Screw cap for a 0.5 ml sample tube, turned by fingers or by a decapper. Datum: the tube's rim, z 0.
- Tube: rim 8.6 mm outside, mouth flared to 7.4 mm. Thread bore 7.2 mm from z -1.4 to -7.15, then 6.6 mm. Ridges 0.3 mm high, two starts, right-hand, 1.75 mm pitch.
- Soft ring moulded on under the head: 7.2 to 8.4 mm across, 1.2 mm thick, squeezed 0.25 mm when closed. Overtightening must be stopped soon after.
- The sample stands at z -7.55 and grows by 0.045 ml as it freezes. It must not push on the cap.
- Decapper bit: enters a 6.7 mm round socket and turns six ribs, 1 mm wide and 0.6 mm high.
- Neighbouring caps at 9 mm pitch; ceiling at z 8.4.
- Torque up to 70 N mm; off within two turns; -196 °C.
- 9.6 million a year, touching the sample.

Freezing sets the plug's shape. With its tip 6.55 mm below the rim, only about 0.04 ml is free above the sample, less than the ice needs. A hollow in the tip, 4.6 mm wide and 3 mm deep, adds 0.05 ml.

The cap is moulded in medical PP. It is cored from both ends with a 0.9 mm web between, so no section is thick. Split jaws form the two grooves, which are 0.3 mm deep and run 1.6 turns. They end 0.2 mm beyond the closed position and so stop an overtightened cap. It comes free in about one and a half turns. A 0.4 mm chamfer leads the plug in.

Below the soft ring the plug is 7.1 mm across, which leaves 0.05 mm all round in the thread bore. At 7.2 mm it would be just as wide as the bore, with no clearance, and would bind as soon as either moulding strayed. The grooves' root is 6.5 mm across and clears the tube's ridges by 0.05 mm, so the ridges still reach 0.25 mm into the grooves. Only inside the ring, where the tube's mouth is flared, is the plug 7.2 mm across, to fill the ring.

The head is 8.6 mm across, which leaves 0.4 mm between neighbours, and 6.3 mm high. Thirty shallow flutes give fingers a grip. The socket has a flared mouth, and its six ribs have pointed tops so that a bit turns itself in.

The model, in CadQuery:

```python
"""Cap. Here z 0 is the underside of the head, 0.95 mm above the tube's rim when closed."""

import cadquery as cq
from math import acos, atan2, copysign, cos, pi, radians, sin, sqrt, tan

INSIDE_R = 0.4
DRAFT, FINE_DRAFT = 1, 0.5
SLOPE, FINE_SLOPE = tan(radians(DRAFT)), tan(radians(FINE_DRAFT))
GAP = 0.25
POINT = 55  # slope of the splines' chisel points
NEAR = 0.05
THREAD_D, THREAD_PITCH, STARTS = 7.2, 1.75, 2
LEAD = THREAD_PITCH * STARTS
CAP_D, HEAD_H, PLUG_L, PLUG_LEAD_IN, CAP_WALL = 8.6, 6.3, 7.5, 0.4, 0.9
FLUTES, FLUTE_H, FLUTE_DEPTH, FLUTE_R, CREST_D, CREST_R = 30, 4.7, 0.15, 0.5, 8.5, 0.4
PLUG_D, SEAL_H = 7.1, 1.2  # below the soft ring the plug runs clear of the tube's thread bore
ROOT_D = 6.5
GROOVE_R = 0.5
GROOVE_TURNS = 1.6
SOCKET_D, SOCKET_FLARE, SPLINES, SPLINE_W, SPLINE_H = 6.7, 0.25, 6, 1, 0.6  # decapper socket
CORE_D, HOLLOW_L = 4.6, 3  # the plug's tip is hollow: 0.6 ml in all, so that 0.5 ml has room to freeze


def cone(r1, r2, height, z):
    """An upright cone that stands at height z."""
    return cq.Workplane(obj=cq.Solid.makeCone(r1, r2, height, cq.Vector(0, 0, z)))


def fluted_outline(z, inset):
    """The grip's outline at height z, moved inward by inset."""
    flute_x, crest_x = CAP_D / 2 + FLUTE_R - FLUTE_DEPTH, CREST_D / 2 - CREST_R  # distances of the arcs' centres
    a = acos((flute_x**2 + crest_x**2 - (FLUTE_R + CREST_R) ** 2) / (2 * flute_x * crest_x))
    x, y, r = crest_x * cos(a), crest_x * sin(a), CREST_R - inset
    b = atan2(-y, flute_x - x)
    rounding = [(x + r * cos(t), y + r * sin(t)) for t in (b, (a + b) / 2, a)]
    crest = CREST_D / 2 - inset
    flute = [(crest * cos(pi / FLUTES), -crest * sin(pi / FLUTES))]
    flute += [(px, -py) for px, py in reversed(rounding)]
    flute += [(flute_x - FLUTE_R - inset, 0)] + rounding

    points = []
    for i in range(FLUTES):
        c, s = cos(2 * pi * i / FLUTES), sin(2 * pi * i / FLUTES)
        points += [(px * c - py * s, px * s + py * c) for px, py in flute]
    outline = cq.Workplane("XY", origin=(0, 0, z)).moveTo(*points[-1])
    for middle, end in zip(points[::2], points[1::2]):
        outline = outline.threePointArc(middle, end)
    return outline.close().val()


def pointed_rib(width, length, r, z, reach):
    """A rib that reaches outward from radius r and runs from height z by length (downward, if negative).

    Its end at z is a chisel point, whose edge rises outward at 45 degrees.
    """
    point, root = copysign(width / 2 * tan(radians(POINT)), length), width / 2 + abs(length) * SLOPE
    outline = (
        cq.Workplane(cq.Plane((r, 0, z), (0, 1, 0), (1, 0, -SLOPE)))
        .polyline([(0, 0), (width / 2, point), (root, length), (-root, length), (-width / 2, point)])
        .close()
        .val()
    )
    return cq.Workplane(obj=cq.Solid.extrudeLinear(outline, [], cq.Vector(reach, 0, reach)))


# fine, rounded flutes
grip = cq.Solid.makeLoft(
    [fluted_outline(HEAD_H - FLUTE_H, 0), fluted_outline(HEAD_H, FLUTE_H * FINE_SLOPE)], True
)

# a flared mouth and pointed splines lead the driver in
socket = cone(SOCKET_D / 2 - HEAD_H * FINE_SLOPE, SOCKET_D / 2, HEAD_H - CAP_WALL, CAP_WALL).union(
    cone(SOCKET_D / 2 - SOCKET_FLARE, SOCKET_D / 2 + SOCKET_FLARE, 4 * SOCKET_FLARE, HEAD_H - 4 * SOCKET_FLARE)
)
spline = pointed_rib(SPLINE_W, -HEAD_H, SOCKET_D / 2 - SPLINE_H, HEAD_H - 2 * SPLINE_H, SPLINE_H + NEAR)
for i in range(SPLINES):
    socket = socket.cut(spline.rotate((0, 0, 0), (0, 0, 1), i * 360 / SPLINES))

# one start of the round thread, which shows through the tube
helix = cq.Wire.makeHelix(
    LEAD, GROOVE_TURNS * LEAD, ROOT_D / 2 + GROOVE_R, center=cq.Vector(0, 0, -PLUG_L - GAP)
)
groove = (
    cq.Workplane("XZ", origin=(ROOT_D / 2 + GROOVE_R, 0, -PLUG_L - GAP))
    .circle(GROOVE_R)
    .sweep(helix, isFrenet=True)
)

plug = (
    cq.Workplane("XY", origin=(0, 0, -PLUG_L))
    .circle(PLUG_D / 2)
    .extrude(PLUG_L)
    .faces("<Z")
    .chamfer(PLUG_LEAD_IN)
    .union(cq.Workplane("XY", origin=(0, 0, -SEAL_H)).circle(THREAD_D / 2).extrude(SEAL_H))  # fills the ring
)
cap = (
    cone(CAP_D / 2, CAP_D / 2 - (HEAD_H - FLUTE_H) * FINE_SLOPE, HEAD_H - FLUTE_H, 0)
    .union(cq.Workplane(obj=grip))
    .union(plug)
)
for i in range(STARTS):  # the grooves end on the mould's parting
    cap = cap.cut(groove.rotate((0, 0, 0), (0, 0, 1), -360 * GROOVE_TURNS + i * 360 / STARTS))
cap = (
    cap.cut(socket)
    .cut(cone(CORE_D / 2 - PLUG_L * FINE_SLOPE, CORE_D / 2, PLUG_L - HOLLOW_L, HOLLOW_L + CAP_WALL - PLUG_L))
    .cut(cone(CORE_D / 2, CORE_D / 2 - HOLLOW_L * SLOPE, HOLLOW_L, -PLUG_L))
)
cap = (
    cap.edges("%CIRCLE")
    .filter(lambda e: abs(e.radius() - CORE_D / 2) < GAP and e.Center().z > NEAR - PLUG_L)
    .fillet(INSIDE_R)
)

result = cap
```
